The pen lift of a plotter's head is built on this plate, which hangs on the right of a beam by four 5 mm axles at (±26, ±15.85) from the beam's axis (x along the beam, y up); the lower two shift by up to 0.5 mm when eccentrics in the opposite plate are set. It carries a NEMA 17 motor at (0, 68) on the beam side and, on the other, a 9 mm ball rail 50 mm long centred at (0, 9) with holes 20 mm apart. The slide on that rail has an 8 mm high lug at (-15.5, 33.25) that must stop after 3.5 mm up and 11.5 mm down, even when a pen is pushed in with 30 N, and from which a 38 mm spring of adjustable pull runs down; a lever switch goes at (25, 42.4) with M2 screws 9.5 mm apart, and 2,000 plates are needed a year.

One flat plate keeps motor, rail, stops and switch in true relation, so it is laser cut from 3 mm 6061-T6 and its threads are cut in one jig.

The upper axles fit 5.1 mm holes and locate the plate. The lower holes are 6 mm, so those axles can follow their eccentrics before the nuts are tightened.

The ball rail is held by its two outer holes, at y = -11 and 29. Two more M3 threads at x = -15.5, y = 43.5 and 15, take cap screws whose 5.5 mm heads are the stops: cheap, and strong enough for 30 N.

The spring's post sits in an upright slot at y = -10.25 that lets it move 4 mm each way to set the pull.

The 67 mm skirt rises on the right to y = 47 to carry the switch. A 43 mm tower backs the motor up to y = 89.5.

The part in build123d (millimetres):

```python
"""Lift plate."""

from build123d import *

CAP = {2: (3.8, 2, 1.5), 3: (5.5, 3, 2.5), 4: (7, 4, 3), 5: (8.5, 5, 4)}
CLEAR = {3: 3.4, 4: 4.5, 5: 5.5}
PROFILE = 20
SLOT_MOUTH = 9.2
WHEEL_D = 15.2
WHEEL_FLAT = 5.8
WHEEL_PRELOAD = 0.05  # the eccentrics press each pair of wheels this far into the slots
WHEEL_SUNK = (SLOT_MOUTH - WHEEL_FLAT) / 2 + WHEEL_PRELOAD
AXLE_X, AXLE_Y, AXLE_HOLE = 26, PROFILE / 2 + WHEEL_D / 2 - WHEEL_SUNK, 5.1
AXLES = [(x, y) for y in (AXLE_Y, -AXLE_Y) for x in (-AXLE_X, AXLE_X)]
FLOATING_HOLE = 6  # in the lift plate, which lets the lower axles follow their eccentrics
EDGE_BREAK = 0.3
PLATE_T, PLATE_R = 3, 2
SKIRT_W, SKIRT_BOTTOM, SKIRT_TOP, SHOULDER, TOWER_W = 67, -23, 22, 28, 43
MOTOR_CORNER = 4
MOTOR_PITCH = 31
PILOT_HOLE = 22.2
LIFT_MOTOR_Y, PEN_LIFT, PEN_UP = 68, 10, 3.5
PEN_DOWN = PEN_LIFT + 1.5  # the lower stop lies beyond the page, so that the pen rests on its point
LIFT_TOP, LIFT_WING = LIFT_MOTOR_Y + TOWER_W / 2, 47  # the skirt rises on the far side to carry the pen's home switch
GUIDE_Y = 9
GUIDE_PITCH = 20
TAB_H = 8
STOP_X, STOP_TOP_Y = -15.5, 43.5  # two screw heads stop the bracket's lug
LUG_Y = STOP_TOP_Y - CAP[3][0] / 2 - PEN_UP - TAB_H / 2
STOP_LOW_Y = LUG_Y - TAB_H / 2 - PEN_DOWN - CAP[3][0] / 2
SPRING_L = 38
POST_D = 3
POST_SLOT = 8
PEN_POST = (STOP_X, LUG_Y - TAB_H / 2 - SPRING_L - POST_D / 2)  # slides in a slot and sets the pen's pressure
SWITCH_PITCH = 9.5
SWITCH_Z = (25, 42.4)


def truck_outline(top, motor_y, corner=0, wing=0):
    """A wide skirt under a tower with a NEMA 17 seat. With a wing, the skirt rises that high on one side."""
    tower = [(TOWER_W / 2, top - corner), (TOWER_W / 2 - corner, top)] if corner else [(TOWER_W / 2, top)]
    left, right = [[(SKIRT_W / 2, SKIRT_BOTTOM), (SKIRT_W / 2, high or SKIRT_TOP), (TOWER_W / 2, high or SHOULDER), *tower] for high in (0, wing)]
    with BuildSketch() as plate:
        Polygon(*right, *[(-x, y) for x, y in left[::-1]], align=None)
        fillet(plate.vertices(), PLATE_R)
        with Locations((0, motor_y)):
            Circle(PILOT_HOLE / 2, mode=Mode.SUBTRACT)
            with GridLocations(MOTOR_PITCH, MOTOR_PITCH, 2, 2):
                Circle(CLEAR[3] / 2, mode=Mode.SUBTRACT)
    return plate.sketch


def drill_plate(holes):
    """Holes (places, diameter, face) through a truck's plate, each with a lead-in on the face that its part comes from."""
    for places, d, face in holes:
        with Locations(*[Pos(x, y, face) * Rot(0 if face else 180, 0, 0) for x, y in places]):
            CounterSinkHole(d / 2, d / 2 + EDGE_BREAK, counter_sink_angle=90)


def switch_screws(at, upright=True):
    return [(at[0], at[1] + side) if upright else (at[0] + side, at[1]) for side in (-SWITCH_PITCH / 2, SWITCH_PITCH / 2)]


LIFT_HOLES = [(AXLES[:2], AXLE_HOLE, 0), (AXLES[2:], FLOATING_HOLE, 0)]
GUIDE_SCREWS = [(0, GUIDE_Y + side * GUIDE_PITCH) for side in (-1, 1)]  # the rail's middle hole stays empty, so the block never leaves the rail
STOP_SCREWS = [(STOP_X, STOP_TOP_Y), (STOP_X, STOP_LOW_Y)]

with BuildPart() as plate:
    extrude(truck_outline(LIFT_TOP, LIFT_MOTOR_Y, MOTOR_CORNER, LIFT_WING), amount=PLATE_T)
    drill_plate(LIFT_HOLES)
    with Locations(*GUIDE_SCREWS, *STOP_SCREWS):
        Hole(3 / 2)  # M3
    with Locations(*switch_screws(SWITCH_Z, False)):
        Hole(2 / 2)  # M2
    with BuildSketch(), Locations(PEN_POST):
        SlotCenterToCenter(POST_SLOT, CLEAR[3], rotation=90)
    extrude(amount=PLATE_T, mode=Mode.SUBTRACT)

result = plate.part
```
